In vacuum a wafer cannot be held by suction. A spring at its flat must press it against two stops on the far rim. x runs along the flat from its middle, y outward from the chuck's axis, z up from the chuck's underside.

- Wafer: 0.675 mm thick, lying at z 3; its flat rests at y 68.9.
- Force: 0.4 to 0.8 N at rest. The user draws the spring back with a gloved finger or tweezers, and must be able to lay the wafer in from above.
- Chuck: 3 mm thick, with a window from x -6 to 6, y 66.8 to 71.3. Its underside is free for fixing from x 24 to 36, y 58 to 68, as far as the chuck's rim at radius 75. What is fixed there may stand out to radius 77, as the stops do.
- Room: 6 mm below the chuck, 3.5 mm above the wafer.
- It must conduct and be non-magnetic, and bear 80 °C.
- 20 a year.

The force is small and the room flat, which suits a leaf that bends sideways under the chuck. Phosphor bronze is springy, conducts and is not magnetic. The clip is laser-cut from 0.4 mm sheet and bent.

The leaf is 4 mm high and 26 mm long. Its stiffness is 3 x 110,000 x 0.0213 / 26³ = 0.4 N/mm. Free, its finger stands at y 67.4, so the flat bends it 1.5 mm and receives about 0.5 N, as the leaf also twists.

The finger, 8 mm wide, rises through the window. Its tip leans 30 degrees away from the wafer, which guides the flat in and gives the user something to draw on. Drawn back fully, the leaf moves 3.5 mm until it meets the window's edge; its root then bears about 340 MPa.

A foot bent at 90 degrees lies under the chuck and has holes for two M2 screws, so it cannot turn. The leaf reaches 5.4 mm below the chuck. The outer corner of its root, at x 35, y 67.8, lies at radius 76.3: 1.3 mm past the rim, but within the 77 allowed.

The model, in OpenSCAD:

```openscad
// Wafer clip. Lies flat: y is the height over the chuck's underside, and z points to the wafer.

$fn = 96;

CLEAR_2 = 2.4;  // clearance hole for M2
CHUCK_T = 3;
LEAD_IN = 30;
LEAF_T = 0.4;
LEAF_H = 4;
LEAF_L = 26;
LEAF_R = 1;
LEAF_ROOT = 9;
LEAF_FOOT = 6;
LEAF_SCREWS = [28, 33];
FINGER_W = 8;
FINGER_Z = CHUCK_T + 1;
FINGER_TIP = 2;

edge = -LEAF_R - LEAF_T;
eps = 0.01;

// Point on the bent strip: r from the bend's axis, a along the bend, l along the leg.
function bent(r, a, l = 0) =
    [r * sin(a) + l * cos(a), LEAF_R + LEAF_T - r * cos(a) + l * sin(a)];

// Profile of a strip that bends up by angle and ends in a straight leg.
module strip(angle, leg) {
    steps = ceil(angle * $fn / 360);
    outer = LEAF_R + LEAF_T;
    polygon(concat(
        [[-eps, 0]],
        [for (i = [0:steps]) bent(outer, angle * i / steps)],
        [bent(outer, angle, leg), bent(LEAF_R, angle, leg)],
        [for (i = [steps:-1:0]) bent(LEAF_R, angle * i / steps)],
        [[-eps, LEAF_T]]
    ));
}

module leaf() {
    linear_extrude(LEAF_T)
        translate([-FINGER_W / 2, edge - LEAF_H]) {
            square([FINGER_W / 2 + LEAF_L + LEAF_ROOT, LEAF_H]);
            square([FINGER_W, FINGER_Z - edge + LEAF_H]);
        }
}

module lead_in() {
    translate([-FINGER_W / 2, FINGER_Z, 0])
        rotate([90, 0, 90])
            linear_extrude(FINGER_W)
                translate([0, LEAF_T])
                    mirror([0, 1])
                        strip(LEAD_IN, FINGER_TIP);
}

module foot() {
    translate([LEAF_L, edge, 0])
        rotate([90, 0, 90])
            linear_extrude(LEAF_ROOT)
                strip(90, LEAF_FOOT);
}

difference() {
    union() {
        leaf();
        lead_in();
        foot();
    }
    for (x = LEAF_SCREWS)
        translate([x, eps, LEAF_T + LEAF_R + LEAF_FOOT / 2])
            rotate([90, 0, 0])
                cylinder(d = CLEAR_2, h = LEAF_T + 2 * eps);
}
```
